A welding torch has to be held on a robot's collision sensor, in the same place each time it is refitted.

Datum: the sensor's end face and axis. From the face stands a spigot 24 mm across and 18 mm long, with two opposite flats, 22 mm apart, centred 10 mm from the face and parallel to the plane of both axes. A 4 mm dowel stands out 6 mm from the face, 12 mm to the nozzle's side of the axis and 12 mm out of that plane, toward a viewer who sees the spigot point right and the nozzle up.

The torch's axis crosses the sensor's 64 mm from the face, at 60°. Its body is 36 mm across from a shoulder 15 mm behind the crossing to 22 mm ahead of it. A key, 5 mm wide, reaches 20 mm from its axis on the side toward the sensor and runs 20 mm from the shoulder.

The torch weighs 1.1 kg; allow 9.8 N m about the sensor's axis. Spatter; 3,000 a year.

Both axes lie in one plane, so the bracket can have one constant outline seen square to it. At this volume that outline is worth an extrusion die: 6061-T6 bar, sawn into 52 mm slices, with only bores, threads, keyway and slit left to machine.

The 36 mm bore leaves 8 mm of metal above and below. It grips over 30 mm, starting at the torch's shoulder, which sets the depth; a broached keyway sets the rotation. A 2 mm slit opens the bore on the side away from the sensor, and one M6 screw closes it, 26 mm from the torch's axis and clear of the bore.

At the other end a 24 H7 socket, 19 mm deep, takes the spigot and lets the faces meet. Two M8 set screws press on the flats. The dowel takes the twist: 9.8 N m at 17 mm is 576 N, or 46 MPa of shear in a 4 mm pin. It also lets the bracket go on one way only.

CAD program (CadQuery, mm):

```python
"""Torch bracket. x runs along the sensor's axis, whose end face lies at x = 186; both axes lie in the plane z = 0, with the nozzle toward +y and the dowel toward +z."""

import math
import cadquery as cq

LEAD_IN = 0.5
TIP = 140  # the angle of the drill's point

FOOT, HALF, WIDE = 186, 20, 52
GRIP, HEEL, EAR, SLIT = 15, 24, 34, 2
SOCKET_D, SOCKET = 24, 19
SENSOR_FLAT = 11  # on both sides of its spigot, for the set screws
DOWEL_D, DOWEL_HOLE = 4, 7
BRACKET_DOWEL = (34 / 2 * math.cos(math.radians(45)), 34 / 2 * math.sin(math.radians(45)))
KEY_WIDE, KEY_TO = 5, 20  # on the body, in a keyway of the clamp
TORCH_CROSS, TORCH_LEAN, TORCH_BODY = 250, 60, 36

lean = math.radians(TORCH_LEAN)
TORCH_AXIS = cq.Plane(
    origin=(TORCH_CROSS, 0, 0),
    xDir=(-math.sin(lean), math.cos(lean), 0),
    normal=(math.cos(lean), math.sin(lean), 0),
)


def on_torch(u, w):
    """The x and y of a point u across the torch's axis and w along it."""
    return TORCH_AXIS.toWorldCoords((u, 0, w)).toTuple()[:2]


def turned(plane, section):
    """A round tool about the plane's normal, from its (radius, height) section."""
    tool = cq.Workplane("XZ").polyline(section).close().revolve(360, (0, 0), (0, 1))
    return cq.Workplane(obj=tool.val().moved(plane.location))


def bore(plane, d, depth):
    """A flat-bottomed bore with a lead-in at its mouth."""
    r = d / 2
    return turned(plane, [(0, 0), (r + LEAD_IN, 0), (r, -LEAD_IN), (r, -depth), (0, -depth)])


def drilled(plane, d, depth):
    """A hole that ends in the drill's point."""
    r = d / 2
    point = r / math.tan(math.radians(TIP / 2))
    return turned(plane, [(0, 1), (r, 1), (r, -depth), (0, -depth - point)])


BRACKET_OUTLINE = [
    (FOOT, HALF),
    (FOOT, -HALF),
    (FOOT + 24, -HALF),
    on_torch(HEEL, -GRIP),
    on_torch(-EAR, -GRIP),
    on_torch(-EAR, GRIP),
    on_torch(HEEL, GRIP),
]

bracket = cq.Workplane("XY").polyline(BRACKET_OUTLINE).close().extrude(WIDE / 2, both=True)

# sensor socket and torch bore
bracket = bracket.cut(bore(cq.Plane((FOOT, 0, 0), (0, 1, 0), (-1, 0, 0)), SOCKET_D, SOCKET))
torch_face = cq.Plane(TORCH_AXIS.toWorldCoords((0, 0, GRIP)), TORCH_AXIS.xDir, TORCH_AXIS.zDir)
bracket = bracket.cut(bore(torch_face, TORCH_BODY, 2 * GRIP + 0.5))

# dowel hole
dowel_face = cq.Plane((FOOT, *BRACKET_DOWEL), (0, 1, 0), (-1, 0, 0))
bracket = bracket.cut(drilled(dowel_face, DOWEL_D, DOWEL_HOLE))

# M6 clamp screw: clearance down to the slit, thread below it
x, y = on_torch(-26, 0)
bracket = bracket.cut(drilled(cq.Plane((x, y, WIDE / 2), (1, 0, 0), (0, 0, 1)), 6.6, (WIDE + SLIT) / 2))
bracket = bracket.cut(drilled(cq.Plane((x, y, -WIDE / 2), (1, 0, 0), (0, 0, -1)), 6, WIDE / 2))

# M8 set screws
for side in (1, -1):
    face = cq.Plane((FOOT + 10, 0, side * WIDE / 2), (1, 0, 0), (0, 0, side))
    bracket = bracket.cut(drilled(face, 8, WIDE / 2 - SENSOR_FLAT + 1))

# clamping slit and keyway
slit = (
    cq.Workplane(TORCH_AXIS)
    .center(-(EAR + 1) / 2, 0)
    .rect(EAR + 1, SLIT)
    .extrude(GRIP + 1, both=True)
)
keyway = (
    cq.Workplane(TORCH_AXIS)
    .center(KEY_TO / 2, 0)
    .rect(KEY_TO, KEY_WIDE)
    .extrude(GRIP + 1, both=True)
)
result = bracket.cut(slit).cut(keyway)
```
